In a robot's gripper, the lever of each finger has a 5 mm hardened pin that a bronze plunger moves up and down. As the lever swings, its pin also wanders 4 mm to one side of the plunger's axis and 5 mm to the other. We need the piece that sits on the pin and slides in the plunger's cross groove. The groove is 9.1 mm wide and 4.7 mm deep, cut from a flat 6 mm off the axis of a 16 mm round bar, whose 8.5 mm bore opens into it. The pin reaches 4.2 mm into the groove. Peak force is 700 N a finger. Grit gets in, nobody will grease it, and the year's build takes 240.

A bare pin would touch the bronze along a line and wear a notch. A flat block spreads the force and lets the pin turn in it.

At 10 mm long and 4.5 mm thick, less its chamfers, it lays 40 mm² on the groove's side, of which the bore takes about 16. With the block 5 mm to the side, part of it also overhangs the bar. About 22 mm² then remain, and 700/22 = 32 MPa on the bronze. On the pin it is 700/(5 × 4.2) = 33 MPa.

The width is 9 mm, 0.1 mm less than the groove, and the hole 5.05 mm, so both joints run free without much lost motion. The four corners are chamfered by 0.5 mm, so that they don't scrape the bronze.

Pre-hardened 42CrMo4 needs no heat treatment after cutting. Profile and reamed hole come from one set-up on the mill, then the block is faced to thickness, tumbled and blackened.

CAD program (CadQuery, mm):

```python
"""Slide block."""

import cadquery as cq

LEAD_IN = 0.5
PLAY = 0.05
PIN_D = 5
BLOCK = (10, 9, 4.5)

result = (
    cq.Workplane("XY")
    .rect(BLOCK[0], BLOCK[1])
    .extrude(-BLOCK[2])
    .edges("|Z")
    .chamfer(LEAD_IN)
    .cut(cq.Workplane("XY").circle((PIN_D + PLAY) / 2).extrude(-BLOCK[2]))
)
```
